One bracket per robot, 300 a year, hangs the wire feeder behind the elbow of a welding robot.

On the robot's side there is a flat lug with four M6 threads on an 18 mm radius, at 65, 115, 245 and 295° from the line that points straight back from the elbow. The feeder's foot has four M6 threads, 56 mm apart along the wire and 24 mm across. Its seat is square to the lug's face, 44 mm from the middle of the lug's screws; the foot's centre is 52 mm out from the lug's face. With the forearm level, the lug faces right, and the wire must leave upward, leaning 25° forward from square to that line.

The feeder carries welding voltage. It stands on an insulating plate of 80 × 48 mm, and its screws pass through insulating bushes of 9 mm with 16 mm heads.

Feeder and hose end weigh about 4 kg; with the arm's acceleration count on 150 N, acting 100 mm from the middle of the lug's screws. Spatter and dust.

Two seats square to each other make this an angle, cut by laser from 6 mm S235, bent once over an 8 mm radius and powder coated.

The lean costs nothing: the four 6.6 mm holes for the lug are turned by 25° in their leg, so a plain square bend sets the feeder at its angle.

The feeder's leg is 80 mm wide, as long as the insulating plate, and ends 76 mm from the lug's face. Its holes are 9.5 mm, to pass the 9 mm bushes, so no screw touches the steel.

The lug's leg narrows from 80 mm at the bend to 54 mm. The weakest section is across two of its screw holes, where 52 mm of width remains: it lies 30 mm in front of the bend, so 150 N × 100 mm / (52 × 6²/6) = 48 MPa. That is low for S235, as it should be for a load that reverses with every move of the arm.

CAD program (CadQuery, mm):

```python
"""Feeder bracket.

z = 0 lies on the lug's face, and x = 0 is where the bend begins. The middle of the lug's screws is at x = -30, y = 0.
The feeder's seat is the face at x = 14, and the wire leaves toward -y.
"""

import math
import cadquery as cq

BEND_R = 8  # inner radius


def polar(r, angles, at=(0, 0)):
    return [(at[0] + r * math.cos(math.radians(a)), at[1] + r * math.sin(math.radians(a))) for a in angles]


def grid(us, vs):
    return [(u, v) for u in us for v in vs]


J3_MOTOR_FACE = 2
LUG_SCREW_R = 18
LUG_SCREW_ANGLES = (65, 115, 245, 295)
FEEDER_BEND = 30
FEEDER_PLATE = 6
FEEDER_LEAN = 25
FEEDER_Y = -50
FEEDER_FOOT = grid((-28, 28), (-12, 12))
FEEDER_BUSH_D = 9

t = FEEDER_PLATE
r = t + BEND_R  # outer radius of the bend

lug = (
    cq.Workplane("XY")
    .polyline([(0, -40), (-54, -27), (-54, 27), (0, 40)])
    .close()
    .extrude(t)
    .edges("|Z")
    .edges("<X")
    .fillet(8)
    .faces(">Z")
    .workplane(origin=(0, 0, 0))
    .pushPoints(polar(LUG_SCREW_R, [angle + FEEDER_LEAN for angle in LUG_SCREW_ANGLES], (-FEEDER_BEND, 0)))
    .hole(6.6)
)

bend = cq.Workplane("YZ").center(0, t / 2).rect(80, t).revolve(90, (0, r - t / 2), (-1, r - t / 2))

flange = (
    cq.Workplane("YZ", origin=(r, 0, 0))
    .center(0, r + 62 / 2)
    .rect(80, 62)
    .extrude(-t)
    .edges("|X and >Z")
    .fillet(8)
    .faces(">X")
    .workplane(origin=(0, 0, 0))
    .pushPoints([(x, J3_MOTOR_FACE - FEEDER_Y - y) for x, y in FEEDER_FOOT])
    .hole(FEEDER_BUSH_D + 0.5)
)

result = lug.union(bend).union(flange)
```
